- The job: hold a cross rail tight against the underside of a drone's equipment tray, so that it neither lifts nor slides.
- The rail is a laminate tube, 16 mm outside with a 1.5 mm wall. It touches the tray and must not be drilled here.
- The tray is 3 mm thick. It has two 3.4 mm holes, 12.5 mm either side of the rail's axis, for M3 x 10 screws from above.
- A hanging line pulls on the tray with 30 N. Take all of it on one saddle, in any direction.
- Outdoor use, with paint mist and vibration.
- 80 are needed a year.

The rail can't be drilled, so it has to be gripped. A U that passes under the tube and screws up to the tray does this with one piece.

I mill it from 6061, 8 mm thick, so that the threads can be cut in the part itself. Its arms stop 0.2 mm short of the tray. Without that gap the screws would clamp saddle to tray and leave the rail loose.

The slot is 16.2 mm wide for the 16 mm tube, with 4 mm of metal below it. The block is 34 mm wide, which leaves 8.9 mm arms and about 3 mm of wall on either side of each thread.

The M3 threads are 9 mm deep. A 10 mm screw through the 3 mm tray engages 6.8 mm of them, over twice its diameter and ample for 30 N. The lower corners have a 5 mm radius. Anodising protects the part outdoors.

The part in OpenSCAD (millimetres):

```openscad
// Rail saddle.

$fn = 96;

TAP_DRILL = [[2.5, 2.05], [3, 2.5], [4, 3.3]];
TAP_ROOM = 3;
PLATE_CORNER = 5;
CLAMP_THICK = 8;
TUBE_D = 16;
SADDLE_WIDTH = 34;
SADDLE_DEPTH = 12;
SADDLE_GAP = 0.2;
SADDLE_SCREW_X = 12.5;
SADDLE_THREAD = 9;

eps = 0.01;
top = TUBE_D / 2 - SADDLE_GAP;

// A blind hole down from z = 0, with the drill's point and a thread at its mouth.
module drilled(d, depth, thread_d, thread_depth) {
    rotate_extrude()
        polygon([
            [0, eps],
            [0, -depth - d / 2 / tan(59)],
            [d / 2, -depth],
            [d / 2, -thread_depth],
            [thread_d / 2, -thread_depth],
            [thread_d / 2, eps]
        ]);
}

// A blind metric thread, drilled deeper than it is tapped.
module tapped(d, depth) {
    drilled(lookup(d, TAP_DRILL), depth + TAP_ROOM, d, depth);
}

// A slot along y, centred on the origin.
module slot(length, width) {
    hull()
        for (side = [-1, 1])
            translate([0, side * (length - width) / 2])
                circle(d = width);
}

// A U under the rail, which stops short of the tray so that its screws squeeze.
module saddle_outline() {
    difference() {
        hull() {
            translate([-SADDLE_WIDTH / 2, 0])
                square([SADDLE_WIDTH, top]);
            for (side = [-1, 1])
                translate([side * (SADDLE_WIDTH / 2 - PLATE_CORNER), PLATE_CORNER - SADDLE_DEPTH])
                    circle(PLATE_CORNER);
        }
        translate([0, TUBE_D / 2])
            slot(2 * TUBE_D, TUBE_D + 0.2);
    }
}

module rail_saddle() {
    difference() {
        linear_extrude(CLAMP_THICK, center = true)
            saddle_outline();
        for (side = [-1, 1])
            translate([side * SADDLE_SCREW_X, top, 0])
                rotate([-90, 0, 0])
                    tapped(3, SADDLE_THREAD);
    }
}

rail_saddle();
```
